- It lies between a wooden drone propeller and its nut, and must stop the propeller's drag from turning the nut.
- Below: a flat beech hub, 27 mm wide, with a 6 mm stud through it.
- Three 2.5 mm drive pins on a 16 mm circle stand 1 mm proud of the wood.
- Above: a spring lock washer, 10 mm outside and 6.4 mm inside, under an M6 nut tightened to 2 N m.
- The wood may shrink by 0.1 mm; the pins must still not stand proud of the washer.
- Beech crushes across the grain at roughly 10 MPa.
- Crews remove it by hand, outdoors.
- Quantity: 800 a year.

The nut's 2 N m gives about 2 / (0.2 × 0.006) = 1,670 N. Under the lock washer alone that would be 36 MPa, enough to crush beech. A 22 mm disc spreads it over 333 mm², an average of 5 MPa, and stays inside the hub's width.

The bending sets the thickness. Half the load, 835 N, on a lever of 1.8 mm from the lock washer's edge bends the disc with about 1,480 N mm across a diameter. In the 13.1 mm of metal beside a pin hole, a disc 1.5 mm thick would see 300 MPa, above the 276 MPa at which 6061-T6 yields. It would dish, and the beech round the bore would take twice the average or more, which is where it crushes. So the disc is 2.5 mm thick: the same bending is 108 MPa, it is 4.6 times as stiff, and the nut still has 6 mm of thread on the stud.

Three 2.7 mm holes drop over the drive pins, so the washer cannot turn against the propeller and no drag reaches the nut. At 2.5 mm thick, it leaves the pins 1.5 mm below its top face, which more than covers the wood's shrinkage. The 6.2 mm bore clears the stud.

6061 is light and does not rust. The disc is faced, drilled and parted off round bar, and the pin holes are drilled in a jig.

The part in FreeCAD (millimetres):

```python
"""Propeller washer."""

import math

import FreeCAD as App
import Part
from FreeCAD import Vector

ADAPTER_PCD = 16
DRIVE_PIN_ANGLES = (0, 120, 240)
WASHER_D, WASHER_T, WASHER_BORE = 22, 2.5, 6.2
PROP_PIN_HOLE = 2.7


def polar(r, angle):
    return r * math.cos(math.radians(angle)), r * math.sin(math.radians(angle))


DRIVE_PINS = [polar(ADAPTER_PCD / 2, a) for a in DRIVE_PIN_ANGLES]

washer = Part.makeCylinder(WASHER_D / 2, WASHER_T)
holes = [Part.makeCylinder(WASHER_BORE / 2, WASHER_T + 2, Vector(0, 0, -1))]
for x, y in DRIVE_PINS:
    holes.append(Part.makeCylinder(PROP_PIN_HOLE / 2, WASHER_T + 2, Vector(x, y, -1)))

result = washer.cut(holes)
Part.show(result)
```
